This tray hangs between a cleaning robot's two track frames and carries battery and electronics. Datum: robot centre, y rearward, z from the glass.

- Frames: faces 335.1 mm apart; per side M8 screws at y -83 and 37, M6 at -23, all z 64. Also on these faces, at z 56: 45 mm track motors, lying inward at y -230 on 72 mm round plates, and idler screws with 16 mm washers at y 218.
- Battery: 196 x 150 x 100 mm, 5.8 kg, centred at y -118, dropped in from above; 25 mm strap at y -105.
- Battery guides, M4: (±112.5, -173), (±112.5, -137), (±18, -28.5).
- Electronics: 216 x 212 mm, centred at y 86, lowered in from above. Legs, M4: (±100, -12), (±100, 184). Plugs above y 14 and 158 (x -72 to 68) and above (48 to 80, 94) are reached from below.
- Cover: lands at z 120, M6 at (±121, -161), (±135, -12), (±135, 135).
- Cable clips, M5: floor (-141, 190); +x wall y -178, z 88.

Stay 20 mm off the glass. Rain gets in. 300 a year.

The tray must join two frames, hold a heavy battery and still let hands in from above and below. One sheet of 1.9 mm 5052, laser cut, bent and powder coated, does it without welding.

The floor lies at z 28. The side walls rise to z 120 and turn inward, which stiffens them and gives the cover a ledge 58 mm wide each side. The 220 mm left between the ledges passes the 196 mm battery and, with 2 mm to spare each side, the 216 mm electronics unit.

Two windows of 180 x 60 mm and one of 56 x 40 open the floor under the plugs, and also drain it. Slots beside the battery take the strap. The front wall is cut out as a truss, which keeps it stiff with less metal; the rear edge turns up 34 mm.

The cover's six holes, and the wall clip's, are sized for press-in nuts, because 1.9 mm is too thin for a good M6 thread.

CAD program (FreeCAD, mm):

```python
"""Chassis tray. z = 0 is the floor's underside, 28 mm above the glass; x and y are from the robot's centre."""

import FreeCAD as App
import Part
from FreeCAD import Vector

SHEET = 1.9
THICK_PLATE = 7.94
CLEAR = {3: 3.4, 4: 4.5, 5: 5.5, 6: 6.6, 8: 9}
CLINCH = {4: (5.4, 7.9, 2), 5: (6.4, 8.7, 2), 6: (8.7, 11, 4)}  # shank, body, height
TRACK_X = 228.5
TRACK_GAP = 106  # between the plates of one track
INNER_X = TRACK_X - TRACK_GAP / 2
CHASSIS_X = INNER_X - THICK_PLATE  # half the room between the inner plates
BAR_Z = 64
HANDLE_Y = -23
HANDLE_PITCH = 120
BAR_YS = (HANDLE_Y - HANDLE_PITCH / 2, HANDLE_Y + HANDLE_PITCH / 2)
TRAY_Z, TRAY_TOP, TRAY_Y0, TRAY_Y1, TRAY_OPEN, TRAY_FRONT_Y, TRAY_REAR_H = 28, 120, -192, 200, 110, -198, 30
PLUG_Z = 102
LEAD_REACH = 11
CONDUIT_REACH = 14
CONDUIT_CLIP_Y = -178
FLOOR_CLIP_AT = (-130, 190)
BATTERY = (196, 150, 100)
BATTERY_Y = -118
STRAP_Y = -105
STRAP_W = 25
GUIDE_SCREWS = 36
GUIDE_SCREW_Y = 14
GUIDE_SIDE_Y = -155
UNIT_Y = 86
UNIT_W = 216
UNIT_L = 212
UNIT_EDGE = 8  # from the electronics unit's edge to its legs' screws
UNIT_CORNERS = [(a * (UNIT_W / 2 - UNIT_EDGE), b * (UNIT_L / 2 - UNIT_EDGE)) for a in (-1, 1) for b in (-1, 1)]
PORT_Y = 72
PORT_WINDOW = (180, 60)
SMA_XS = (48, 64, 80)
SMA_Y = 8
SMA_WINDOW = (56, 40)
POSTS = [(s * x, y) for s in (-1, 1) for x, y in ((121, -161), (135, -12), (135, 135))]
X, Y, Z = Vector(1, 0, 0), Vector(0, 1, 0), Vector(0, 0, 1)


def holes(places, d, depth=10, way=Z):
    """Cylinders for plain holes, centred on each place, with their axes along way."""
    return [Part.makeCylinder(d / 2, depth, Vector(*place) - way * (depth / 2), way) for place in places]


def rounded(solid, way, r):
    """The solid with its edges along way rounded."""
    edges = [e for e in solid.Edges if abs(e.tangentAt(e.FirstParameter).dot(way)) > 0.99]
    return solid.makeFillet(r, edges)


def sleeve(corner, size, way):
    """A rectangular tube of bent sheet, open at both ends along way."""
    inset = Vector(SHEET, SHEET, SHEET) - way * (2 * SHEET)
    room = size - inset * 2
    outer = rounded(Part.makeBox(size.x, size.y, size.z, corner), way, 2 * SHEET)
    inner = rounded(Part.makeBox(room.x, room.y, room.z, corner + inset), way, SHEET)
    return outer.cut(inner)


def window(x, y, width, length, r):
    """A cutter for a rounded window in the floor."""
    return rounded(Part.makeBox(width, length, 10, Vector(x - width / 2, y - length / 2, -5)), Z, r)


def slot(x, y, length, width):
    """A cutter for a slot along y in the floor."""
    r, h = width / 2, (length - width) / 2
    a, b, c, d = Vector(x + r, y - h, -5), Vector(x + r, y + h, -5), Vector(x - r, y + h, -5), Vector(x - r, y - h, -5)
    outline = Part.Wire([
        Part.LineSegment(a, b).toShape(),
        Part.Arc(b, Vector(x, y + h + r, -5), c).toShape(),
        Part.LineSegment(c, d).toShape(),
        Part.Arc(d, Vector(x, y - h - r, -5), a).toShape(),
    ])
    return Part.Face(outline).extrude(Z * 10)


GUIDES = [App.Placement(Vector(s * (BATTERY[0] / 2 + 0.5), GUIDE_SIDE_Y, 0), App.Rotation(Z, -90 * s)) for s in (-1, 1)]
GUIDES.append(App.Placement(Vector(0, BATTERY_Y + BATTERY[1] / 2 + 0.5, 0), App.Rotation()))
GUIDE_HOLES = [guide.multVec(Vector(s * GUIDE_SCREWS / 2, GUIDE_SCREW_Y, 0)) for guide in GUIDES for s in (-1, 1)]

bend, height, length, middle = 2 * SHEET, TRAY_TOP - TRAY_Z, TRAY_Y1 - TRAY_Y0, (TRAY_Y0 + TRAY_Y1) / 2
front, rear = TRAY_FRONT_Y + bend, TRAY_Y1 + bend

# floor, side walls and the lips on top of them
sides = sleeve(Vector(-CHASSIS_X, TRAY_Y0, 0), Vector(2 * CHASSIS_X, length, height), Y)
sides = sides.cut(Part.makeBox(2 * TRAY_OPEN, length + 20, 20, Vector(-TRAY_OPEN, TRAY_Y0 - 10, height - 10)))

# front and rear walls
end_w = 2 * TRAY_OPEN - 8
ends = sleeve(Vector(-end_w / 2, TRAY_FRONT_Y, 0), Vector(end_w, rear + bend - TRAY_FRONT_Y, 2 * height), X)
ends = ends.cut(Part.makeBox(end_w + 20, length + 40, 2 * height, Vector(-end_w / 2 - 10, TRAY_Y0 - 20, height - 2)))
ends = ends.cut(Part.makeBox(end_w + 20, length, 2 * height, Vector(-end_w / 2 - 10, middle, bend + TRAY_REAR_H)))

tray = sides.fuse(ends).removeSplitter()

cutters = [slot(s * (BATTERY[0] / 2 + 2), STRAP_Y, STRAP_W + 6, 4) for s in (-1, 1)]
cutters += [window(0, UNIT_Y + s * PORT_Y, *PORT_WINDOW, 10) for s in (-1, 1)]  # windows under the plugs; they drain the tray too
cutters.append(window(SMA_XS[1], UNIT_Y + SMA_Y, *SMA_WINDOW, 10))
cutters += holes([(x, UNIT_Y + y, 0) for x, y in UNIT_CORNERS], CLEAR[4])
cutters += holes(GUIDE_HOLES, CLEAR[4])

# the battery bay's front is a truss
truss = [[(-52, 72), (0, 22), (52, 72)]]
for s in (-1, 1):
    truss.append([(s * 22, 20), (s * 92, 20), (s * 92, 72), (s * 76, 72)])
for outline in truss:
    points = [Vector(x, front, z) for x, z in outline]
    opening = Part.Face(Part.makePolygon(points + points[:1])).extrude(Y * (-2 * bend))
    cutters.append(rounded(opening, Y, 4))

cutters += holes([(0, y, BAR_Z - TRAY_Z) for y in BAR_YS], CLEAR[8], 3 * CHASSIS_X, X)
cutters += holes([(0, HANDLE_Y, BAR_Z - TRAY_Z)], CLEAR[6], 3 * CHASSIS_X, X)
cutters += holes([(x, y, height) for x, y in POSTS], CLINCH[6][0])
cutters += holes([(CHASSIS_X, CONDUIT_CLIP_Y, PLUG_Z - CONDUIT_REACH - TRAY_Z)], CLINCH[5][0], 10, X)
cutters += holes([(FLOOR_CLIP_AT[0] - LEAD_REACH, FLOOR_CLIP_AT[1], 0)], CLEAR[5])

result = tray.cut(cutters).removeSplitter()
Part.show(result)
```
